Four sides of a hexagonal drone body need a closing panel that still lets the power board's warm air out. It should keep out gravel over 4 mm.

The panel stands upright between two plates, each 2 mm thick and 20 mm apart. Datum is the middle of that side, halfway between the plates. Both plates have slots centred 19 mm left and right of the datum. Each slot is 12.5 mm long overall and 1.7 mm wide, with full-round ends. Nothing may stand proud of the plates' outer faces, because other parts lie there. Hinge blocks at the corners leave 71 mm of width.

The panel carries no flight load. It is trapped when the top plate goes on. Quantity: 1,200 a year.

With no load to carry and slots waiting in both plates, this is a flat piece held by its own tabs. I rout it from 1.5 mm phenolic laminate, which leaves 0.1 mm on each face in the 1.7 mm slots. It needs no screws.

The body of the panel is 68 × 20 mm, 3 mm narrower than the space between the hinge blocks. Four tabs, 10 mm wide, reach 1.9 mm into the plates and so end 0.1 mm below their outer faces. Every corner has a 0.8 mm round, including the tab roots. Those root rounds fit inside the slots' round ends, so the panel seats fully.

The vent is a ring of four curved slots, 1.8 mm wide on a 7 mm radius, round two 3.5 mm holes. No opening passes a 4 mm stone. The ring stays over 2 mm inside the panel's top and bottom.

CAD program (CadQuery, mm):

```python
"""Side panel, drawn lying flat: x runs along the body's side and y is up. The origin is the datum, on the outer face; z points into the body."""

import math

import cadquery as cq

PLATE_T, THIN_T = 2, 1.5
BODY_GAP = 20
PANEL_W = 68
PANEL_PLAY = 0.1
TAB_X, TAB_W, TAB_ROUND = 19, 10, 0.8  # tabs in slots of both plates
ROSETTE_R, ROSETTE_SLOT, ROSETTE_ARC, ROSETTE_EYE, ROSETTE_EYE_Y = 7, 1.8, 58, 3.5, 2.8  # the round vent of a side panel


def polar(radius, angle):
    return radius * math.cos(math.radians(angle)), radius * math.sin(math.radians(angle))


def front_panel():
    tabs = (
        cq.Workplane("XY")
        .pushPoints([(-TAB_X, 0), (TAB_X, 0)])
        .rect(TAB_W, BODY_GAP + 2 * (PLATE_T - PANEL_PLAY))
        .extrude(THIN_T)
    )
    return (
        cq.Workplane("XY")
        .rect(PANEL_W, BODY_GAP)
        .extrude(THIN_T)
        .union(tabs)
        .edges("|Z")
        .fillet(TAB_ROUND)
    )


def rosette_slot(angle):
    start, end = angle - ROSETTE_ARC / 2, angle + ROSETTE_ARC / 2
    inner, outer = ROSETTE_R - ROSETTE_SLOT / 2, ROSETTE_R + ROSETTE_SLOT / 2
    return (
        cq.Workplane("XY")
        .moveTo(*polar(inner, start))
        .threePointArc(polar(inner, angle), polar(inner, end))
        .tangentArcPoint(polar(outer, end), relative=False)
        .threePointArc(polar(outer, angle), polar(outer, start))
        .tangentArcPoint(polar(inner, start), relative=False)
        .close()
        .extrude(THIN_T)
    )


def side_panel():
    panel = front_panel()
    for angle in range(45, 360, 90):
        panel = panel.cut(rosette_slot(angle))
    eyes = (
        cq.Workplane("XY")
        .pushPoints([(0, -ROSETTE_EYE_Y), (0, ROSETTE_EYE_Y)])
        .circle(ROSETTE_EYE / 2)
        .extrude(THIN_T)
    )
    return panel.cut(eyes)


result = side_panel()
```
